- Job: surround a wafer in a plasma etcher, carry the plasma's level past its edge and shield the chuck's side.
- Datum: flat support, on the chuck's axis.
- Chuck: 294 mm across, face at 2.6 mm; it centres the part.
- Wafer: 300 ± 0.2 mm, 0.775 mm thick, on the chuck only. It must settle when set down 0.8 mm off centre.
- Outer ring: opening 334.5 mm across; four recesses at 90°, 81 mm wide, flat ends 167.5 mm from the axis, open from above. They stop rotation.
- Top: at most 1 mm above the wafer's face, never below it after 0.5 mm of wear.
- Must take up RF bias; metals 10 ppm at most.
- Fluorine, chlorine and oxygen plasma, 20 to 250 °C; washed in hydrofluoric acid.
- Lifted by hand; 1,200 a year.

Fluorine plasma and hydrofluoric acid rule out quartz, and the metals limit rules out ordinary sintered grades. I use solid vapour-grown silicon carbide, doped to conduct, and grind it with diamond from a grown ring.

The 294.4 mm bore clears the chuck by 0.2 mm a side and grows away from it when hot. A ledge at 2.5 mm passes 0.1 mm under the wafer and blocks the straight path to the chuck.

The 301.4 mm pocket leaves 0.7 mm round the wafer. A 0.6 mm lead-in at 45° widens the mouth to 302.6 mm, enough for a large wafer 1.0 mm off centre with the ring fully to one side.

At 4 mm high, the top starts 0.625 mm above the wafer's face and ends 0.125 mm above it. Four 80 mm tabs sit on a 1.5 mm rim, below the round plasma face, with 0.5 mm at each end. Edge breaks and root radii guard against chips.

The part in CadQuery (millimetres):

```python
"""Edge ring."""

from math import isclose
import cadquery as cq

WAFER_D = 300
CHUCK_D = WAFER_D - 6  # top of a wafer chuck 300, which stands 0.1 above the ledge
BORE_D = CHUCK_D + 0.4
POCKET_D = WAFER_D + 1.4  # wafer pocket 300 (SEMI M1 wafer), with room for the ring's float and the robot's scatter
POCKET_DEPTH = 1.5  # the wall rises past the wafer's edge
LEAD_IN = 0.6  # chamfer above the wafer's face that guides it down into the pocket
POCKET_R = 0.3  # root of the wall and both edges of the lead-in
TOP_D = 329
HEIGHT = 4  # the whole underside is one flat seat
RIM_D = 333
RIM_T = 1.5
TAB_LENGTH = 80
TAB_SPAN = 333.5  # across the flats of opposite tabs
CORNER_R = 0.5  # tips and roots of the tabs
ROOT_R = 0.5  # at the outer foot of the raised band
EDGE_BREAK = 0.2  # against chips at bore, band, rim and tabs
MOUTH_D = POCKET_D + 2 * LEAD_IN


def circles(part, diameter):
    """The round edges of one diameter, lowest first."""
    edges = part.edges("%CIRCLE")
    return edges.filter(lambda edge: isclose(2 * edge.radius(), diameter, abs_tol=1e-6)).sort(
        lambda edge: edge.Center().z
    )


# Rim and tabs
ring = (
    cq.Workplane("XY")
    .circle(RIM_D / 2)
    .extrude(RIM_T)
    .union(cq.Workplane("XY").box(TAB_SPAN, TAB_LENGTH, RIM_T, centered=(True, True, False)))
    .union(cq.Workplane("XY").box(TAB_LENGTH, TAB_SPAN, RIM_T, centered=(True, True, False)))
    .edges("|Z")
    .fillet(CORNER_R)
)
ring = ring.faces("|Z").edges().chamfer(EDGE_BREAK)

# Raised band that faces the plasma
band = cq.Workplane("XY", origin=(0, 0, RIM_T)).circle(TOP_D / 2).extrude(HEIGHT - RIM_T)
ring = ring.union(band)
ring = circles(ring, TOP_D)[-1].chamfer(EDGE_BREAK)
ring = circles(ring, TOP_D)[0].fillet(ROOT_R)

# Bore, and wafer pocket with its lead-in
ring = ring.faces(">Z").workplane().cboreHole(BORE_D, POCKET_D, POCKET_DEPTH)
ring = circles(ring, POCKET_D)[-1].chamfer(LEAD_IN)
ring = circles(ring, POCKET_D).add(circles(ring, MOUTH_D)).fillet(POCKET_R)
ring = circles(ring, BORE_D).chamfer(EDGE_BREAK)

result = ring
```
